- Seals the joint between a vacuum robot's floating brush head and its removable dust bin.
- Datum: end face of the head's duct. Its opening is 56 x 20 mm with 3 mm corners; the face is 61 x 24 mm outside.
- The bin's flat front stands 3.9 mm away. Its inlet is 54 x 16 mm, and its top edge is level with the top of the duct's opening.
- The head moves from 0.8 mm down to 4 mm up against the bin, pressed down by little more than its weight, so drag must be low.
- The bin slides in from above; a ramp 2.4 mm deep and 3.5 mm high on its lower edge leads it past.
- Passage round the joint: 66 mm wide at its narrowest. Its roof is 7.5 mm above the duct's opening with the head at rest.
- Suction up to 8 kPa, dust. 150,000 a year.

The seal must bridge a gap that varies, slide with the head and forgive a bin pushed past it. Soft foam does all three with little force; a solid rubber lip would drag harder on the light head. A flat ring is simply die cut from sheet.

The sheet is 5.5 mm thick. In a gap of 3.9 mm it is squeezed by 1.6 mm, roughly 30%, enough to take up tolerances and the head's play.

The ring is 64 x 28 mm outside with a 52 x 16 mm window, so it is 6 mm wide all round. This width lets the head move: 4 mm up, the lower band still covers 4 mm below the bin's inlet; 0.8 mm down, the upper band still covers about 3 mm above it. The ring is glued to the duct and overhangs it slightly on every side. In the last 0.5 mm of lift its top edge presses on the passage's roof. The foam stands 2 mm above the duct there, so it yields by a quarter, less than in the gap, and pushes the head back down.

CAD program (FreeCAD, mm):

```python
"""Duct seal, drawn unsqueezed. x runs across the robot and y up, from the floor under the robot's middle.
z = 0 is the face toward the bin, and z points to the duct."""

import FreeCAD as App
import Part
from FreeCAD import Vector

DUCT = -30, 26, 30, 50  # x and y of the duct's opening
DUCT_SEAL = 5.5


def grown(box, by, r):
    x0, x1, y0, y1 = box[0] - by, box[1] + by, box[2] - by, box[3] + by
    block = Part.makeBox(x1 - x0, y1 - y0, DUCT_SEAL, Vector(x0, y0, 0))
    return block.makeFillet(r, [e for e in block.Edges if e.BoundBox.ZLength > DUCT_SEAL / 2])


seal = grown(DUCT, 4, 4).cut(grown(DUCT, -2, 2))

result = seal
Part.show(result)
```
